The crane's bridge shall carry the maker's name and the rated load, 500 kg, readable from the floor about 3 m below. The place is the flat side of the bridge rail, an anodised aluminium profile, midway along its length. Measured from the rail's underside, the side is free up to 77 mm, where a steel tab begins. Its lowest 3 mm are rounded. Lengthwise there is more than a metre of room. Wheels run inside the rail, so nothing may reach through its wall. The plate bears no load but its own weight and an occasional wipe with a cloth. Dry indoor air, 5 to 40 °C. We build 150 cranes a year, with one plate each.

Legibility asks for as much height as the place gives. The plate is 75 mm high and sits 1.5 mm above the rail's underside, which leaves 0.5 mm under the steel tab. Its lowest edge overhangs the rail's rounding by 1.5 mm, which does no harm. At 490 mm long it has room for a name and a load figure in one line.

The rail can't be drilled through, so the plate has no holes and is glued. It weighs 490 x 75 x 1.5 mm x 2.7 g/cm³ = 0.15 kg on some 350 cm² of adhesive. Aluminium expands like the rail behind it, so warm days don't shear the glue.

Sheet of 1.5 mm is laser-cut, with 3 mm corner radii that leave no sharp points for a cloth to catch, and painted.

Paint alone would show neither name nor load. So the maker's name and "500 kg" are screen-printed on the dark grey paint, in white two-part ink that stands wiping. The letters are 40 mm high, where the usual 1/200 of the reading distance asks for 15 mm at 3 m. At some 28 mm a character, "500 kg" takes 170 mm. With 15 mm free at each end and a gap of 40 mm, 250 mm is left for the name; one of more than eight letters is set in a narrower type.

CAD program (FreeCAD, mm):

```python
"""Name plate. The origin is the middle of its glued back, with Y up and Z away from the rail; the rail's underside lies at Y = -39."""

import FreeCAD as App
import Part
from FreeCAD import Vector

SIGN_L, SIGN_H, SIGN_T = 490, 75, 1.5

plate = Part.makeBox(SIGN_L, SIGN_H, SIGN_T, Vector(-SIGN_L / 2, -SIGN_H / 2, 0))
upright = [e for e in plate.Edges if abs(e.BoundBox.ZLength - SIGN_T) < 1e-4]
plate = plate.makeFillet(3, upright)  # its front is painted dark grey, then printed in white: the maker's name and "500 kg", 40 high

result = plate
Part.show(result)
```
